- Joins a laboratory vacuum pump's inlet duct to the hand valve above it.
- Datum: the flat deck and the flange's upright axis. The 16 mm duct opens 4.5 mm off this axis. An O-ring groove in the deck runs from 27.5 to 32.5 mm across.
- A top plate, lowered over the flange, presses it down with about 1 kN. Its upper face lies 9.15 mm above the deck. It has a 30.5 mm hole and, underneath, a recess 34.4 mm wide and 2.85 mm deep. It must grip before it touches the deck.
- Upper end: KF16 to ISO 2861, rim 30 mm, recess 17.2 mm. The clamp is 15 mm high, centred 1.95 mm above the flange's face.
- A sieve cup, 16 x 8 mm, is pressed in from above.
- A 40 N push on the valve's lever acts 125 mm above the deck.
- Vacuum and wet vapours; 3,000 a year.

Every surface is round about one axis, so the flange is turned from bar, with both seal faces faced. Stainless 304 stays bare under vacuum and stands the water vapour.

The foot is 34 mm across. It covers the O-ring groove, fits the plate's recess, and is wider than the 30.5 mm hole, so the plate can hold it. At 3 mm thick it stands 0.15 mm proud of the recess, and the screws' force goes into the foot before the plate meets the deck.

The KF16 rim passes up through the plate. With the flange 20 mm high, the clamp's underside lies 20 + 1.95 - 7.5 = 14.45 mm above the deck, which is 5.3 mm clear of the plate.

The bore is 16 mm for the sieve and narrows to 14 mm at a ledge 5 mm up, so the sieve cannot drop into the duct. Round it the 20 mm tube has a 2 mm wall. Just above the ledge, the lever's push gives 40 N x 120 mm = 4.8 N·m, and 4,800 / 464 mm³ = 10 MPa.

The part in FreeCAD (millimetres):

```python
"""Inlet flange."""

from math import radians, tan

import FreeCAD as App
import Part
from FreeCAD import Vector


def slope(length, angle):
    return length * tan(radians(angle))


KF_R = 15
KF_RECESS_R = 8.6
KF_RECESS_DEEP = 2.5
KF_RIM = 3
KF_TUBE_R = 10
KF_ROOT = KF_RIM + slope(KF_R - KF_TUBE_R, 15)
FOOT_D = 34
FOOT_T = 3
INLET_H = 20
INLET_OUT = [(KF_R, INLET_H), (KF_R, INLET_H - KF_RIM), (KF_TUBE_R, INLET_H - KF_ROOT), (KF_TUBE_R, FOOT_T), (FOOT_D / 2, FOOT_T), (FOOT_D / 2, 0)]
SIEVE_Z = 5
INLET_IN = [(KF_RECESS_R, INLET_H), (KF_RECESS_R, INLET_H - KF_RECESS_DEEP), (8, INLET_H - KF_RECESS_DEEP), (8, SIEVE_Z), (7, SIEVE_Z), (7, 0)]
points = INLET_OUT + INLET_IN[::-1]

outline = Part.makePolygon([Vector(r, 0, z) for r, z in points + points[:1]])
solid = Part.Face(outline).revolve(Vector(0, 0, 0), Vector(0, 0, 1), 360)

result = solid
Part.show(result)
```
